Spinning at 9,000 rpm under a drone's boom, this disc breaks 0.4 to 1.2 L/min of pesticide into droplets. The datum is the shoulder of the motor's shaft, 10 mm across, with an M5 stud that points 9 mm down. A fixed 4 mm feed tube ends 8.3 mm from the axis and 3.1 mm below the shoulder, tilted 19 degrees towards the shaft. The motor's shroud, 40 mm across, ends 2 mm above the shoulder, and the landing pad lies 54 mm below it. The motor gives 0.03 N m continuously. Crews change the disc by hand when it is worn or blocked. 300 a year.

Motor torque limits the diameter. At 60 mm the rim runs at 28 m/s, and throwing 0.02 kg/s takes 0.02 x 942 x 0.03² = 0.017 N m, a little over half of what the motor gives.

Liquid poured straight on a spinning plate would leave on one side. I pour it into a well round the hub, 26 mm across, with its floor 7 mm below the shoulder. It rises 2.2 mm to 24 slots in the well's wall, which continue as grooves 1.5 mm wide and 0.8 mm deep to the rim. There 48 notches form teeth that shed the drops.

Acetal resists the liquid, is light and machines cleanly. Turning face and thread in one chucking keeps the disc true at speed, and a mill then cuts grooves and teeth. The M5 thread is 11 mm deep, so the disc seats on the shoulder before the stud bottoms. The underside is a cone that ends 19 mm below the shoulder.

CAD program (CadQuery, mm):

```python
"""Spray disc. The liquid falls into the well round the hub and rises evenly in it; the grooves share it out to the teeth of the rim.
The shoulder of the motor's shaft lies at z = -35, and z points up."""

import math
import cadquery as cq

PITCH = {2.5: 0.45, 3: 0.5, 4: 0.7, 5: 0.8, 6: 1}
CORE = {2.5: 2.05, 3: 2.5, 4: 3.3, 5: 4.2, 6: 5}
DISC_R = 30
DISC_DROP = 39
WELL_R, WELL_WALL, WELL_FLOOR, GROOVES, GROOVE_W, GROOVE_DEEP, NOTCH_D = 13, 2, -42, 24, 1.5, 0.8, 3  # the disc's upper side
SPIN_COLLAR = 35
SPIN_STUD = 9


def spun(profile):
    """A turned piece from its half section (radius, z)."""
    return cq.Workplane("XZ").polyline(profile).close().revolve(360, (0, 0, 0), (0, 1, 0))


def tapped(top, d, depth, angle=118):
    """A blind thread down from z = top, drilled three pitches deeper; it ends in the drill's point."""
    core_r = CORE[d] / 2
    end = top - depth - 3 * PITCH[d]
    tip = end - core_r / math.tan(math.radians(angle / 2))
    return spun([(0, top), (d / 2, top), (d / 2, top - depth), (core_r, top - depth), (core_r, end), (0, tip)])


DISC_TOP = [(WELL_R + WELL_WALL, -SPIN_COLLAR), (WELL_R + WELL_WALL, -DISC_DROP), (DISC_R, -DISC_DROP), (DISC_R, -DISC_DROP - 1.5)]
DISC_UNDER = [(16, -DISC_DROP - 6), (5, -DISC_DROP - 15), (0, -DISC_DROP - 15)]
DISC_HUB_R, NOTCH_R = 5, DISC_R + 0.3

disc = spun([(0, -SPIN_COLLAR), (DISC_HUB_R, -SPIN_COLLAR), (DISC_HUB_R, WELL_FLOOR), (WELL_R, WELL_FLOOR), (WELL_R, -SPIN_COLLAR),
             *DISC_TOP, *DISC_UNDER])

grooves = (
    cq.Workplane("XY", origin=(0, 0, -DISC_DROP - GROOVE_DEEP))
    .polarArray(WELL_R - 1, 0, 360, GROOVES)
    .rect(DISC_R, GROOVE_W, centered=(False, True))
    .extrude(DISC_DROP)
)
notches = (
    cq.Workplane("XY", origin=(0, 0, -DISC_DROP))
    .polarArray(NOTCH_R, 0, 360, 2 * GROOVES)
    .circle(NOTCH_D / 2)
    .extrude(-3)
)

result = disc.cut(grooves).cut(notches).cut(tapped(-SPIN_COLLAR, 5, SPIN_STUD + 2))
```
